Body of a small air slide. Datum: front face (x), slide centre line (y), base (z), mm.

- Piston: 10 bore, axis y 15, z 9.5; front gland M11 x 0.5. Air for the front chamber enters at the rear face, y 21.8, z 4.5. A pressed 3.5 mm ball closes the front end of its duct, and a plug with a collar 11.2 across and 2 thick closes the rear of the bore.
- Two steel rails, 4.2 high and 141.9 long, backs at y ±14.6, centred at z 19.5. The slide takes 971 N down, up or sideways at z 23.5. Down or up, each rail gets 486 N, and 579 N outward through the balls' 40° contact; sideways, one rail gets 1,200 N outward, 231 N of it from tipping. All act over 56 mm.
- Stop block sweeps y -10.5 to 7 from z 8.5 up, widening to y 10.5 by z 18 and to y ±11 at its top, z 23. The slide's flange sweeps y ±11.8 above z 22.4.
- Stop inserts 7.9 wide, 16.45 high, 4.5 thick in the near side at x 55.5, 71.5, 87.5; M2.5 screws at z 4; 300 N lengthwise. One has a lug, z 9.7 to 16.45, that passes through the wall to y -3.5 and stops the block; the other two are blanks.
- Rear cover: M3 screws at y -12, -2, 8, z 4.
- Base: M4 screws from above at x 25.5, 35.5, 65.5, 75.5; from below at 15.5, 45.5, 95.5, 125.5; 7 mm sleeves.
- 4 mm round-groove switches beside the bore.
- 8 bar; 2,000 a year.

Nearly everything here runs lengthwise, so one extruded 6063-T6 section gives bore, air duct, stop channel, rail seats and two switch grooves. The 3 mm duct would otherwise be a 143.5 mm deep drilling. Bore and seats are finished from stock, and the piece is anodised.

The floor is 8 mm thick: an M4 head sinks 4 mm, and 2.4 mm of metal is left between it and the sleeve seat in the base. The near wall is 5.3 mm. The three insert windows leave about 32 mm of it to carry a rail's 1,200 N at an 11.5 mm lever, or 92 MPa nominal, against a yield of about 170 MPa.

Rail seats are 4.18 mm high, a 0.02 mm press on the rails, and a lug staked up at each end keeps them from creeping out. An off-centre undercut 17 mm from the front joins duct and bore. Lead-ins at both ends of the bore protect the seals.

The part in FreeCAD (millimetres):

```python
"""Housing."""

import math
import FreeCAD as App
import Part
from FreeCAD import Vector

FRONT_ADJUST = 16
PITCH = {2.5: 0.45, 3: 0.5, 4: 0.7, 6: 0.5, 11: 0.5}  # M6 and M11 are fine threads
RUN_OUT = 3  # pitches of core hole under a blind thread
SCREW = 2.5
SCREW_THREAD = 7.5
GRID, TOOL_THREAD, SEAT_D, SEAT_DEPTH = 10, 4, 7, 1.6
HOUSING_X, HOUSING_L = 11.5, 143.5
NEAR, FAR, TOP = -16.5, 25.5, 23
SHOULDER = [(16.7, TOP), (20.7, 21.5), (FAR, 17)]  # the two facets of the far upper corner
REBATE_W, REBATE_Z = 0.7, 21.3
OPENING = 12.2  # half the width between the walls
FLOOR, CHANNEL_NEAR, CHANNEL_FAR, SHELF, WALL_ROOT_R = 8, -11.2, 7.5, 16, 1  # stop channel under the slide
SENSOR_D, SENSOR_MOUTH, SENSOR_TOP = 4.2, 3, (18.2, 19.4)  # C-slots for 4 mm round switches, section
SENSOR_SIDE = (22.5, 14.5)
MOUNT_HOLE, MOUNT_SEAT_Z = 4.5, 4  # for ISO 4762 M4 screws at 2.5 N m, put in through the slide
MOUNT_THREAD_XS = [15.5 + GRID * i for i in (0, 3, 8, 11)]  # M4 from below
YOKE_T = 10
FIRST_HOLE, ACCESS_D = 7, 8
SLIDE_ACCESS = [FIRST_HOLE + GRID * i for i in (2, 3, 6, 7)]
GUIDE_Y = 10
GUIDE_Z = 19.5
RAIL_BACK = 4.6
RAIL_H = 4.2
RAIL_GRIP = 0.02
RAIL_INSET, STAKE_Y, STAKE_W, STAKE_H = 0.8, 13.4, 1.6, 0.6  # each rail is pressed into its seat, and a lug is staked up at either end
BORE, BORE_AT = 10, (15, 9.5)
GLAND_THREAD = 11
GLAND_TAPPED = 8
GLAND_FLANGE_D = 12
GLAND_FLANGE_T = 1.5
PLUG_COLLAR_D = 11.4
PLUG_COLLAR_T = 2
COLLAR_PLAY = 0.2
FRONT_MOUTH = 10.4
REAR_MOUTH = 10.6
MOUTH_ANGLE = 30
DUCT_D, DUCT_AT = 3, (21.8, 4.5)
BALL_SEAT_D = 3.45
BALL_SEAT_DEPTH = 4
UNDERCUT_X, UNDERCUT_W, UNDERCUT_D, UNDERCUT_OFFSET = 17, 2, 9, 3.3
INSERT_XS = [67 + FRONT_ADJUST * i for i in range(3)]
INSERT_W = 8
INSERT_H = 16.5
INSERT_R = 2
INSERT_SCREW_Z = 4
INSERT_T = 4.5
INSERT_THREAD = 7
SILL_Z = 9
COVER_SCREW, COVER_SCREWS = 3, [(-12, 4), (-2, 4), (8, 4)]  # ISO 4762 M3
MOUNT_XS = [YOKE_T + x - HOUSING_X for x in SLIDE_ACCESS]
RAIL_L = HOUSING_L - 2 * RAIL_INSET
RAIL_SEAT_H = RAIL_H - RAIL_GRIP
GLAND_CORE_DEPTH = GLAND_TAPPED + RUN_OUT * PITCH[GLAND_THREAD]
UNDERCUT_AT = tuple(Vector(*BORE_AT) + (Vector(*DUCT_AT) - Vector(*BORE_AT)).normalize() * UNDERCUT_OFFSET)[:2]
REBATE = [(NEAR + REBATE_W, TOP), (NEAR + REBATE_W, REBATE_Z), (NEAR, REBATE_Z)]
TO_REAR, TO_FRONT, TO_FAR = Vector(1, 0, 0), Vector(-1, 0, 0), Vector(0, 1, 0)


def blind_thread(d, depth, at, direction):
    return [Part.makeCylinder(d / 2, depth, at, direction),
            Part.makeCylinder((d - PITCH[d]) / 2, depth + RUN_OUT * PITCH[d], at, direction)]


def insert_pocket(x, bottom, depth):
    """A pocket from the near side up to INSERT_H, with rounded corners."""
    box = Part.makeBox(INSERT_W, depth, INSERT_H - bottom, Vector(x - INSERT_W / 2, NEAR, bottom))
    return box.makeFillet(INSERT_R, [e for e in box.Edges if e.BoundBox.YLength > depth / 2])


def housing_section():
    """The outline of the extruded section, from the wall root round to the channel floor."""
    outline = [(CHANNEL_NEAR, FLOOR + WALL_ROOT_R), (CHANNEL_NEAR, GUIDE_Z), (-OPENING, GUIDE_Z), (-OPENING, TOP), *REBATE,
               (NEAR, 0), (FAR, 0), *SHOULDER[::-1], (OPENING, TOP), (OPENING, SHELF), (CHANNEL_FAR, SHELF), (CHANNEL_FAR, FLOOR),
               (CHANNEL_NEAR + WALL_ROOT_R, FLOOR)]
    points = [Vector(0, y, z) for y, z in outline]
    inset = WALL_ROOT_R * (1 - math.sqrt(0.5))
    root = Part.Arc(points[-1], Vector(0, CHANNEL_NEAR + inset, FLOOR + inset), points[0])
    return Part.Face(Part.Wire(Part.makePolygon(points).Edges + [root.toShape()]))


staked = True

housing = housing_section().extrude(Vector(HOUSING_L, 0, 0))

# rail seats, sensor slots, bore and duct, all along the housing
rail_seat_w = 2 * (GUIDE_Y + RAIL_BACK)
housing = housing.cut(Part.makeBox(HOUSING_L, rail_seat_w, RAIL_SEAT_H, Vector(0, -rail_seat_w / 2, GUIDE_Z - RAIL_SEAT_H / 2)))
housing = housing.cut([
    Part.makeCylinder(SENSOR_D / 2, HOUSING_L, Vector(0, *SENSOR_TOP), TO_REAR),
    Part.makeBox(HOUSING_L, SENSOR_MOUTH, SENSOR_D, Vector(0, SENSOR_TOP[0] - SENSOR_MOUTH / 2, SENSOR_TOP[1])),
    Part.makeCylinder(SENSOR_D / 2, HOUSING_L, Vector(0, *SENSOR_SIDE), TO_REAR),
    Part.makeBox(HOUSING_L, SENSOR_D, SENSOR_MOUTH, Vector(0, SENSOR_SIDE[0], SENSOR_SIDE[1] - SENSOR_MOUTH / 2)),
])
housing = housing.cut([
    Part.makeCylinder(BORE / 2, HOUSING_L, Vector(0, *BORE_AT), TO_REAR),
    Part.makeCylinder(DUCT_D / 2, HOUSING_L, Vector(0, *DUCT_AT), TO_REAR),
])

# inserts
housing = housing.cut([insert_pocket(x - HOUSING_X, -INSERT_H, INSERT_T) for x in INSERT_XS])
housing = housing.cut([insert_pocket(x - HOUSING_X, SILL_Z, CHANNEL_NEAR - NEAR) for x in INSERT_XS])
for x in INSERT_XS:
    housing = housing.cut(blind_thread(SCREW, INSERT_THREAD, Vector(x - HOUSING_X, NEAR + INSERT_T, INSERT_SCREW_Z), TO_FAR))

# mounting holes
for x in MOUNT_XS:
    housing = housing.cut([
        Part.makeCylinder(MOUNT_HOLE / 2, MOUNT_SEAT_Z, Vector(x, 0, 0)),
        Part.makeCylinder(ACCESS_D / 2, FLOOR, Vector(x, 0, MOUNT_SEAT_Z)),
    ])
housing = housing.cut([Part.makeCylinder(TOOL_THREAD / 2, FLOOR, Vector(x, 0, 0)) for x in MOUNT_THREAD_XS])
housing = housing.cut([Part.makeCylinder(SEAT_D / 2, SEAT_DEPTH, Vector(x, 0, 0)) for x in MOUNT_XS + MOUNT_THREAD_XS])

# gland, ball seat, undercut and plug
front, rear = Vector(0, *BORE_AT), Vector(HOUSING_L, *BORE_AT)
housing = housing.cut(Part.makeCylinder((GLAND_FLANGE_D + COLLAR_PLAY) / 2, GLAND_FLANGE_T, front, TO_REAR))
housing = housing.cut(blind_thread(GLAND_THREAD, GLAND_TAPPED, front, TO_REAR))
housing = housing.cut(Part.makeCylinder(BALL_SEAT_D / 2, BALL_SEAT_DEPTH, Vector(0, *DUCT_AT), TO_REAR))
housing = housing.cut(Part.makeCylinder(UNDERCUT_D / 2, UNDERCUT_W, Vector(UNDERCUT_X, *UNDERCUT_AT), TO_REAR))
housing = housing.cut(Part.makeCylinder(PLUG_COLLAR_D / 2, PLUG_COLLAR_T, rear, TO_FRONT))
for x, direction, mouth in ((GLAND_CORE_DEPTH, TO_REAR, FRONT_MOUTH), (HOUSING_L - PLUG_COLLAR_T, TO_FRONT, REAR_MOUTH)):
    length = (mouth - BORE) / 2 / math.tan(math.radians(MOUTH_ANGLE))
    housing = housing.cut(Part.makeCone(mouth / 2, BORE / 2, length, Vector(x, *BORE_AT), direction))

for y, z in COVER_SCREWS:
    housing = housing.cut(blind_thread(COVER_SCREW, SCREW_THREAD, Vector(HOUSING_L, y, z), TO_FRONT))

if staked:
    for x in (0, RAIL_INSET + RAIL_L):
        for y in (-STAKE_Y, STAKE_Y):
            lug = Part.makeBox(RAIL_INSET, STAKE_W, STAKE_H, Vector(x, y - STAKE_W / 2, GUIDE_Z - RAIL_SEAT_H / 2))
            housing = housing.fuse(lug).cut(lug.translated(Vector(0, 0, -2 * STAKE_H)))

result = housing.removeSplitter()
Part.show(result)
```
